Each row of a self-aligning roller bearing needs a cage to space its 19 rollers and keep them from falling out when the inner set is swung clear by hand. Two go into a bearing: 40,000 a year, with price pressing. Positions are from the bearing's axis and middle plane.

- Rollers: 17.5 mm thick, 14.2 mm long; centres at 63.56 mm radius, 9.27 mm from the middle; axes lean 8.3 degrees, nearing the shaft outward.
- Sixteen enter from inside; three adjoining or opposite ones come last, from outside.
- A swung-out roller may hang out about 0.5 mm.
- Centring: a guide ring slope of 65.3 mm radius at 1 mm from the middle, closing at 8.3 degrees; and a shoulder of 108.25 mm diameter, 17 to 18.8 mm out.
- A second cage turns separately beyond the middle plane.
- The bearing's faces lie 20 mm out; the cage stays inside them, even after 0.8 mm of float.
- Greased, about 1,040 rpm; rollers only push it round.

Spacing rollers takes little force, and 40,000 a year pays for press tools, so the cage is 2 mm DC01 drawing sheet: blanked, drawn to a cone, pierced, coined from inside under the tabs, tumbled and phosphated.

The cone leans 8.3 degrees with the rollers and lies 0.7 mm outside their axes. There a window narrower than a roller stops it from leaving outward. Tabs in the middle of each bar close the window to 17.3 mm, 0.1 mm a side less than the roller, which a hand press can snap past for the last three. Under each tab a flat face leans 10 degrees with 0.06 mm of play, so a roller hangs out about 0.06 / sin 10° = 0.35 mm, plus 0.15 mm of cage play. The snapped ones may hang further; that is to be proved.

Windows 18 mm wide beside the tabs leave bars about 3 mm wide, more than the sheet's thickness. An inward flange of 108.5 mm bore runs on the shoulder. The cage ends 19 mm out, so 0.8 mm of float keeps it inside.

CAD program (FreeCAD, mm):

```python
"""Cage."""

from math import cos, radians, sin
import FreeCAD as App
import Part
from FreeCAD import Vector

SPHERE_R = 73  # outer raceway; the inner raceways have the same profile radius
ROLLERS = 19  # in each row
ROLLER_D = 17.5
CONTACT = 8.3  # contact angle
PLAY = 0.02  # at each raceway: radial clearance 0.08 (ISO 5753 group N), set by choosing a size group of rollers
SHEET, HEEL_R = 2, 1
CONE_LIFT = 0.7  # inside of the cone above the roller axes
CAGE_BORE = 108.5  # the flange runs on the inner ring's shoulder
CAGE_H, SEAM = 19, 0.3  # a cage floats 0.8 outward at most, and stays behind the ring faces
WINDOW_L, WINDOW_R = 14.55, 0.8  # 0.15 of end play for a roller
WINDOW_W, WINDOW_END_W = 18, 17.6  # beside the tabs, and at the ends
TAB_L, TAB_RAMP, TAB_GAP = 3.5, 0.8, 17.3  # the tabs keep a roller in when it is swung clear; a press snaps it past them
TAB_LEAN, POCKET_PLAY = 10, 0.06  # a roller bears on the flat face under each tab, and hangs 0.35 out when it is swung clear
SIN, COS = (f(radians(CONTACT)) for f in (sin, cos))
ROLLER_AT = SPHERE_R - PLAY - ROLLER_D / 2  # from the bearing's centre, along the line of contact
CONE_AT = ROLLER_AT + CONE_LIFT
WINDOW_Z = (CONE_AT + 0.4 * SHEET) * SIN
PITCH = 360 / ROLLERS


def cone(z, t):
    """Radius of the cage's inside (t = 0) or outside (t = SHEET)."""
    return (CONE_AT + t - z * SIN) / COS


def turn(axis, angle):
    return App.Placement(Vector(0, 0, 0), App.Rotation(Vector(*axis), angle))


def shift(x, y, z):
    return App.Placement(Vector(x, y, z), App.Rotation())


def seat(k):
    """The middle of roller k in its cage: x out along the line of contact, z along the roller."""
    return turn((0, 0, 1), k * PITCH) * turn((0, 1, 0), -CONTACT) * shift(ROLLER_AT, 0, 0)


def window_outline():
    """x across the window, y along the shaft."""
    quarter = [(TAB_GAP / 2, TAB_L / 2), (WINDOW_W / 2, TAB_L / 2 + TAB_RAMP), (WINDOW_END_W / 2, WINDOW_L / 2)]
    half = [(x, -y) for x, y in reversed(quarter)] + quarter
    points = half + [(-x, -y) for x, y in half]
    return Part.makePolygon([Vector(0, x, y) for x, y in points + points[:1]])


def tab_faces(k):
    """Where roller k bears on its two tabs: y points into the tab, z along the roller."""
    return [
        seat(k) * turn((1, 0, 0), flip) * turn((0, 0, 1), -TAB_LEAN) * shift(0, ROLLER_D / 2 + POCKET_PLAY, 0)
        for flip in (0, 180)
    ]


rim = [(cone(SEAM / 2, t), SEAM / 2) for t in (0, SHEET)]
heel = [(cone(CAGE_H - SHEET + t, t), CAGE_H - SHEET + t) for t in (0, SHEET)]
bore = [(CAGE_BORE / 2, z) for _, z in heel]

section = [rim[0], rim[1], heel[1], bore[1], bore[0], heel[0], rim[0]]
profile = Part.Face(Part.makePolygon([Vector(r, 0, z) for r, z in section]))
cage = profile.revolve(Vector(0, 0, 0), Vector(0, 0, 1), 360)
for (r, _), radius in zip(heel, (HEEL_R, HEEL_R + SHEET)):
    corner = [e for e in cage.Edges if e.isClosed() and abs(e.Curve.Radius - r) < 1e-6]
    cage = cage.makeFillet(radius, corner)

window = Part.Face(window_outline()).extrude(Vector(4 * SHEET, 0, 0))
corners = [
    e
    for e in window.Edges
    if abs(e.CenterOfMass.x - 2 * SHEET) < 1e-6 and abs(e.CenterOfMass.z) > WINDOW_L / 2 - 1e-6
]
window = window.makeFillet(WINDOW_R, corners)
window = window.translated(Vector(CONE_AT - 2 * SHEET, 0, WINDOW_Z))
windows = [window.rotated(Vector(0, 0, 0), Vector(0, 0, 1), k * PITCH) for k in range(ROLLERS)]
cage = cage.cut(windows)

relief_l = TAB_L + 3 * TAB_RAMP
relief = Part.makeBox(2 * SHEET, SHEET, relief_l, Vector(-SHEET, -SHEET, -relief_l / 2))
reliefs = [relief.transformed(face.toMatrix()) for k in range(ROLLERS) for face in tab_faces(k)]
cage = cage.cut(reliefs)

result = cage.removeSplitter()
Part.show(result)
```
